This is the endless toothed band that drives both rollers on one side of a pool robot. Datum: floor level under the drive shaft; y along travel, z up.

- Drive pulley: y 0, z 146, 18 teeth.
- Roller pulleys: y ±172, z 54, 21 teeth each.
- Idlers: y ±65, z 133, smooth 40 mm rims that press on the band's back.
- Pulley grooves: 10 mm pitch, 6 mm wide at the drum, 3.8 at the bottom, 3 deep. Drums are 24 mm wide.
- A bought endless aramid tape, 970 x 18 x 0.8 mm, takes the pull. It must lie on the pitch line, 0.45 mm from its middle to the drums.

Pull: 209 N with the drive stalled, either way. Keep at least 12 mm off the floor. Sand, chlorine. 20,000 a year.

The tape carries the 209 N, so the rest only has to grip it, mesh and bend both ways round the wheels. TPU does that and stands sand, in a polyether grade it also lasts in pool water, and it can be injected round the tape in its finished loop.

The 970 mm of tape gives 97 teeth at 10 mm. Each is 4.6 mm wide at the root, 2.8 at the tip and 2.5 high, so it clears the groove's flanks and floor. Between the teeth the tape lies bare on the inside: there it rests on the mould's core, which fixes it on the pitch line. Chlorine slowly weakens aramid, and reaches it there. The 209 N put only 14.5 MPa on the tape's 18 x 0.8 mm, and woven aramid breaks at some hundreds, so it has much to lose; how fast it loses it in pool water is still to be tested.

The band is 23 mm wide, 1 mm less than the drums, and leaves 2.5 mm of TPU beside each edge of the tape. Its back lies 1.8 mm outside the pitch line and has 2.2 mm cross bars, on which the idlers run. Under the rollers it stays 16.6 mm off the floor.

The part in build123d (millimetres):

```python
"""Track, drawn from the side: x and y here are the brief's y and z, from the same datum; z runs outward across the robot from its middle."""

import math
from build123d import *

AXLE_Y = 172
ROLLER_D = 108
AXLE_Z = ROLLER_D / 2
TRACK_IN = 181
TRACK_OUT = 204
PITCH = 10
TRACK_TEETH, TRACK_GRIP = 97, 0.05  # the idlers draw it tight on every wheel
CORD_W, CORD_T = 18, 0.8  # aramid tape on the pitch line: it stretches 0.2 % under the 209 N of a stalled drive
TRACK_LAND, TRACK_BACK, TOOTH_HIGH, TREAD_HIGH = CORD_T / 2, 1.8, 2.5, 2.2
TOOTH_W, TREAD_W = (4.6, 2.8), (5, 3.6)  # at the root, at the tip
ROLLER_TEETH = 21
DRIVE_TEETH, DRIVE_Z = 18, 146
IDLER_Y = 65
IDLER_Z = 133
IDLER_D = 40


def cut(shapes):
    add(shapes, mode=Mode.SUBTRACT)


def pitch_r(teeth):
    return teeth * PITCH / (2 * math.pi)


DRIVE_RUN, ROLLER_RUN, IDLER_RUN = (r - TRACK_GRIP for r in (pitch_r(DRIVE_TEETH), pitch_r(ROLLER_TEETH), IDLER_D / 2 + TRACK_BACK + TREAD_HIGH))
WHEELS = [((0, DRIVE_Z), DRIVE_RUN), ((IDLER_Y, IDLER_Z), -IDLER_RUN), ((AXLE_Y, AXLE_Z), ROLLER_RUN), ((-AXLE_Y, AXLE_Z), ROLLER_RUN),
          ((-IDLER_Y, IDLER_Z), -IDLER_RUN)]


def track_runs():
    """For each wheel: the outward direction where the track meets it, the length wrapped, and the straight run after it."""
    leaves, straights = [], []
    for (a, r), (b, s) in zip(WHEELS, WHEELS[1:] + WHEELS[:1]):
        leaves.append(math.atan2(b[1] - a[1], b[0] - a[0]) + math.acos((r - s) / math.dist(a, b)))
        straights.append(math.sqrt(math.dist(a, b) ** 2 - (r - s) ** 2))
    meets = leaves[-1:] + leaves[:-1]
    return [(m, abs(r) * (math.copysign(1, r) * (m - l) % math.tau), run) for (_, r), m, l, run in zip(WHEELS, meets, leaves, straights)]


RUNS = track_runs()
TRACK_LONG = sum(wrap + run for _, wrap, run in RUNS)
TRACK_PITCH = TRACK_LONG / TRACK_TEETH


def on_track(s, h):
    """The point s along the track from the top of the drive pulley, h outside the pitch line."""
    s = (s + RUNS[0][1] / 2) % TRACK_LONG
    for ((y, z), r), (meet, wrap, run) in zip(WHEELS, RUNS):
        if s <= wrap + run + 1e-9:
            a, past = meet - min(s, wrap) / r, max(s - wrap, 0)
            return y + (r + h) * math.cos(a) + past * math.sin(a), z + (r + h) * math.sin(a) - past * math.cos(a)
        s -= wrap + run


def toothed_side(*flank):
    """Teeth all round the track, from the (width, height) steps of a flank."""
    edges, (root, level) = [], flank[0]
    for k in range(TRACK_TEETH):
        s = k * TRACK_PITCH
        tooth = [on_track(s + side * wide / 2, h) for side in (-1, 1) for wide, h in flank[::-side]]
        land = [Vector(*p) for p in (tooth[-1], on_track(s + TRACK_PITCH / 2, level), on_track(s + TRACK_PITCH - root / 2, level))]
        bent = ((land[0] + land[2]) / 2 - land[1]).length > 0.02
        edges += [*(Edge.make_line(a, b) for a, b in zip(tooth, tooth[1:])), Edge.make_three_point_arc(*land) if bent else Edge.make_line(land[0], land[2])]
    return Wire(edges)


def track_line(h):
    """The loop that runs h outside the pitch line."""
    edges, s = [], -RUNS[0][1] / 2
    for _, wrap, run in RUNS:
        edges += [Edge.make_three_point_arc(*[on_track(s + wrap * k / 2, h) for k in range(3)]), Edge.make_line(on_track(s + wrap, h), on_track(s + wrap + run, h))]
        s += wrap + run
    return Wire(edges)


def make_track_cord():
    """In the mould it lies on the core between the teeth, and the melt goes through its weave."""
    with BuildPart() as cord:
        extrude(Pos(0, 0, (TRACK_IN + TRACK_OUT - CORD_W) / 2) * Face(track_line(CORD_T / 2), [track_line(-CORD_T / 2)]), amount=CORD_W, dir=(0, 0, 1))
    return cord.part


treads = toothed_side((TREAD_W[0], TRACK_BACK), (TREAD_W[1], TRACK_BACK + TREAD_HIGH))
teeth = toothed_side((TOOTH_W[0], 0.1 - TRACK_LAND), (TOOTH_W[0] + 0.1, -TRACK_LAND - 0.5), (TOOTH_W[1], -TRACK_LAND - TOOTH_HIGH))
with BuildPart() as track:
    extrude(Pos(0, 0, TRACK_IN) * Face(treads, [teeth]), amount=TRACK_OUT - TRACK_IN, dir=(0, 0, 1))
    cut(make_track_cord())

result = track.part
```
